A robot's forearm ends in a fork with an open room on each side, and one cover has to fit both. Take the wrist's axis as zero and measure back along the forearm. The flat seat has a radius of 71.5 round zero and 70.5 round a point 200 back, joined by straight lines. M4 threads 10 deep lie 63 in front, 262 back, and at 55 and 185 back, 62 to each side.

On one side two belt wheels 52 across, at zero and 185 back, stand 20 above the seat, and the heads of the screws in their middles 23. On the other a coil of leads with a radius of 44 lies round zero, opening to about 52 as the wrist turns, and a plug 20 high stands between 68 and 98 back, its foot reaching 43 to the side. The forearm goes through machine doors, so expect knocks and coolant. Two per arm, 400 a year.

Knocks at a door frame rule out thin sheet. An A356 sand casting takes them, and at 400 a year one cheap pattern pays. It is cast standing on its rim, which is then faced. Bare, the joint between rim and seat would let coolant through to the belt and the plug, so each cover is screwed down on a thin bead of liquid gasket. It runs all round between the room and the screws, where the rim is at least 6 wide, and what seeps down past a screw ends in a blind thread outside it. A cover that has been off is wiped clean and gets a new bead.

The outline has radii of 71 and 70, so it sits 0.5 inside the seat's edge. It is 30 high with a 4 mm roof: 26 inside, 3 above the heads of the wheels' screws. The side wall is 17 thick because all six screws go down through it. The room within it still has a radius of 54 round the axis, 10 more than the coil when it is tight, and 1 to 2 more when it is fully open.

Each screw has an 8 mm counterbore that ends 8 above the seat, so a 16 mm screw reaches 8 into the fork and its head is sunk. The walls lean by 3° to leave the sand, the roof slopes down at 15° over the tail, and the upper edges are rounded by 5 to slide off an obstacle. The slope starts 199 back, and still clears the edge of the rear wheel by 2.8.

The part in CadQuery (millimetres):

```python
"""Wrist cover. Its rim is seated on a bead of liquid gasket, inside the screws."""

import math
import cadquery as cq

CLEAR = {3: 3.4, 4: 4.5, 5: 5.5, 6: 6.6, 8: 9, 10: 11, 12: 13.5, 16: 18}
DRAFT = 1.5


def polar(r, angle):
    return r * math.cos(math.radians(angle)), r * math.sin(math.radians(angle))


def grid(xs, ys):
    return [(x, y) for x in xs for y in ys]


def both(v):
    return -v, v


FORK_TAIL = (-200, 75)
CAP_R, CAP_TAIL_R, CAP_H, CAP_WALL, CAP_RIM, CAP_BEVEL = 71, 70, 30, 4, 17, (-199, 15)
CAP_BOLTS = [(63, 0), *grid([-55, -185], both(62)), (FORK_TAIL[0] - 62, 0)]


def pear(first, second):
    """Two circles on the X axis, each (x, radius), and their tangents."""
    (xa, ra), (xb, rb) = sorted((first, second))
    lean = math.degrees(math.acos((ra - rb) / (xb - xa)))
    (ax, ay), (bx, by) = polar(ra, lean), polar(rb, lean)
    return (
        cq.Workplane("XY")
        .moveTo(xb + bx, -by)
        .threePointArc((xb + rb, 0), (xb + bx, by))
        .lineTo(xa + ax, ay)
        .threePointArc((xa - ra, 0), (xa + ax, -ay))
        .close()
    )


def cover_body(rim=0, wall=0):
    """The wrist cover's outside, or the room within its rim and wall."""
    x, angle = CAP_BEVEL
    height = CAP_H - wall
    run, rise = 100, 100 * math.tan(math.radians(angle))
    bevel = (
        cq.Workplane("XZ")
        .polyline([(x - run, height - rise), (x + run, height + rise), (x - run, height + rise)])
        .close()
        .extrude(100, both=True)
    )
    return (
        pear((0, CAP_R - rim), (FORK_TAIL[0], CAP_TAIL_R - rim))
        .extrude(height, taper=2 * DRAFT)
        .cut(bevel)
        .edges()
        .filter(lambda e: e.BoundingBox().zmin > 5 and not (e.geomType() == "LINE" and abs(e.Center().y) < 1))
        .fillet(5)
    )


cover = (
    cover_body()
    .cut(cover_body(CAP_RIM, CAP_WALL))
    .copyWorkplane(cq.Workplane("XY", origin=(0, 0, CAP_H)))
    .pushPoints(CAP_BOLTS)
    .cboreHole(CLEAR[4], 8, 22)
)

result = cover
```
